In the head of an eight-channel pipette, a PEI bar carries the pistons up and down a fixed steel shaft 3 mm across, and this part guides it. It sits in a reamed 4.5 mm bore in the bar and must not work loose there, even after five autoclave cycles at 121 °C; 30.5 mm of the shaft lie free between two stops, and the bar needs 16.5 mm of travel. The farthest piston, 40.5 mm from the shaft, may stand at most 0.1 mm too high or too low, with one seal's uneven drag of 0.5 N tipping the bar; 5,000 pieces a year.

Length and play together set how far the bar can lean. The travel leaves 30.5 - 16.5 = 14 mm of shaft, and the bearing uses all of it. With a 3.03 mm bore, the farthest piston strays 0.03 / 14 x 40.5 = 0.09 mm; at 12 mm long it would stray 0.10 mm and use up the whole allowance.

I turn it from C360 brass, which cuts cleanly to such a bore, runs well on steel and doesn't rust in steam. Bore and outside are cut in one chucking, so they share an axis.

The outside is 4.54 mm, a press of 0.04 mm in the bar. PEI grows more than brass: over 100 °C the bore gains about 4.5 x 100 x 0.000036 = 0.016 mm on the bearing, so 0.024 mm of press is left in the autoclave; whether it creeps away over five cycles is to be tested. A chamfer 0.2 mm deep and 0.4 mm long at one end leads it into the bar.

CAD program (FreeCAD, mm):

```python
"""Bearing."""

import FreeCAD as App
import Part
from FreeCAD import Vector

GUIDE_D = 3
BEARING_D = 4.54
BEARING_L = 14


def turned(*points):
    """A profile of (r, z) points, revolved about Z."""
    corners = [Vector(r, 0, z) for r, z in points]
    profile = Part.Face(Part.makePolygon(corners + corners[:1]))
    return profile.revolve(Vector(0, 0, 0), Vector(0, 0, 1), 360)


BEARING_BORE = GUIDE_D + 0.03

r = BEARING_D / 2

result = turned((BEARING_BORE / 2, 0), (r, 0), (r, BEARING_L - 0.4), (r - 0.2, BEARING_L), (BEARING_BORE / 2, BEARING_L))
Part.show(result)
```
